A leg exerciser's knee hinge has two halves face to face on each side, and this is the one on the calf side, next to the patient's leg. From the pivot axis and the running face as datums: a shoulder screw enters the face with an M6 thread 11 mm long, and a 30 mm thrust washer, 1.5 mm thick, separates the halves; the calf rod's steel end piece, 20 mm in diameter, with two flats 11 mm apart parallel to the face and a 5.95 mm pin 5 mm long, butts against the part 25 mm from the axis, centred 6.5 mm behind the face. A 6 × 14 mm stop pin must stand 4.5 mm out of the face, 19 mm from the axis and 60° from the calf rod, to one side on left-hand hinges and to the other on right-hand ones. The joint carries 820 N, and 1,000 parts a year are wanted.

The calf rod's line lies 6.5 mm behind the running face, so a disc 13 mm thick puts the rod in the middle of its edge. It is turned from S235, which welds readily to the rod's end piece, and is chrome plated after welding.

At 54 mm diameter, a flat cut 25 mm from the axis is 20.4 mm wide, enough for the 20 mm end piece. A 6 mm hole, 5.5 mm deep, centres its pin for the weld.

Two stop-pin holes of 5.98 mm lie at +60° and −60°. Only one is used, but one part then serves both hands.

The back is recessed 2.5 mm deep over 46 mm. The 10.5 mm left holds the stop pin's 9.5 mm, and the end of the 11 mm screw stays inside the recess, away from the leg. The rim on that side is rounded to 1.5 mm.

The model, in build123d:

```python
"""Inner knee disc."""

import math
from build123d import *

def sin(angle):
    return math.sin(math.radians(angle))


def cos(angle):
    return math.cos(math.radians(angle))


LOW = (Align.CENTER, Align.CENTER, Align.MIN)
HIGH = (Align.CENTER, Align.CENTER, Align.MAX)
SIDES = (-1, 1)  # of the calf rod's line, which runs along +X
LEAD_IN = 0.5
INNER_D = 54
INNER_T = 13
INNER_FLAT = 25
FERRULE_PIN = 6
FERRULE_IN = 5
INNER_RECESS, INNER_RECESS_H = 46, 2.5
KNEE_RANGE = (-5, 125)
KNEE_STOP_R = 19
KNEE_STOP_D = 6


def turned(points):
    """The solid of an (r, z) outline about Z."""
    return Solid.revolve(Face(Wire.make_polygon([(r, 0, z) for r, z in points])), 360, Axis.Z)


def drilled(d, depth):
    """The room of a blind hole down from z = 0, with the drill's point."""
    return turned([(0, 0), (d / 2, 0), (d / 2, -depth), (0, -depth - 0.3 * d)])


def rims(shape, d, z=None):
    """The circular edges of diameter d, at height z if one is given."""
    return shape.edges().filter_by(GeomType.CIRCLE).filter_by(lambda e: abs(2 * e.radius - d) < 0.005 and (z is None or abs(e.arc_center.Z - z) < 0.005))


KNEE_MID = sum(KNEE_RANGE) / 2
KNEE_STOPS = [(KNEE_STOP_R * cos(KNEE_MID), s * KNEE_STOP_R * sin(KNEE_MID)) for s in SIDES]  # one for each hand

with BuildPart() as disc:
    Cylinder(INNER_D / 2, INNER_T, align=HIGH)
    fillet(rims(disc, INNER_D, -INNER_T), 1.5)
    chamfer(rims(disc, INNER_D, 0), LEAD_IN)
    with Locations((0, 0, -INNER_T)):
        Cylinder(INNER_RECESS / 2, INNER_RECESS_H, align=LOW, mode=Mode.SUBTRACT)
    chamfer(rims(disc, INNER_RECESS, -INNER_T), LEAD_IN)
    Hole(3)  # tapped M6
    with Locations(*KNEE_STOPS):
        Hole(KNEE_STOP_D / 2 - 0.01)
    split(bisect_by=Plane.YZ.offset(INNER_FLAT), keep=Keep.BOTTOM)
    with Locations(Location((INNER_FLAT, 0, -INNER_T / 2), (0, 90, 0))):
        add(drilled(FERRULE_PIN, FERRULE_IN + 0.5), mode=Mode.SUBTRACT)

result = disc.part
```
